Job: share propane from one supply pipe between two taps in an outdoor hob, gas-tight for life. Pressure is 2.7 kPa, and the full flow for both burners is 0.09 L/s.

Datum is the middle of your own axis, which runs left to right. The supply pipe, 21.3 mm outside and 15.7 mm inside, meets you squarely from the rear at the middle. Two feed tubes of 7.94 mm outside diameter leave 60.3 mm each side, pointing up and leaning 30 degrees to the rear. Your left end is closed by a 19 mm disc, 1.5 mm thick. Your right end takes a 19 mm boss, 12 mm long, for a pressure test plug. All of these are stainless steel.

There is 100 mm to each side of the middle for you and your end pieces together. Yearly need: 2,000.

Five stainless pieces have to be joined gas-tight, so I make the manifold from 304 and weld them on. A length of 1/2 in schedule 40 pipe gives a 2.8 mm wall that is easy to weld, and it matches the supply pipe's diameter.

The 15.7 mm bore has 194 mm² of area. At 0.09 L/s the gas moves at about 0.5 m/s, so both taps see practically the same pressure.

The pipe is 160 mm long. Its ends lie 19.7 mm beyond the feed tubes' centres, which keeps the end welds apart from the tube welds. With the boss it reaches 92 mm to the right.

It is sawn, then drilled in a jig, because the holes set the angle of the tubes. Two holes are 8 mm, a close fit on the feed tubes, and lean 30 degrees to the rear. One 12 mm hole faces the supply pipe.

The part in FreeCAD (millimetres):

```python
"""Manifold."""

import math

import FreeCAD as App
import Part
from FreeCAD import Vector

LEAN = 30
KNOB_PITCH = 120.6
PIPE = 21.3
PIPE_WALL = 2.8
MANIFOLD_L = 160
RAIL_HOLES = [(-KNOB_PITCH / 2, LEAN, 8), (0, 90, 12), (KNOB_PITCH / 2, LEAN, 8)]


start = Vector(-MANIFOLD_L / 2, 0, 0)
along = Vector(1, 0, 0)
manifold = Part.makeCylinder(PIPE / 2, MANIFOLD_L, start, along).cut(
    Part.makeCylinder(PIPE / 2 - PIPE_WALL, MANIFOLD_L, start, along)
)
for x, angle, d in RAIL_HOLES:
    lean = math.radians(angle)
    across = Vector(0, math.sin(lean), math.cos(lean))
    manifold = manifold.cut(Part.makeCylinder(d / 2, PIPE, Vector(x, 0, 0), across))

result = manifold
Part.show(result)
```
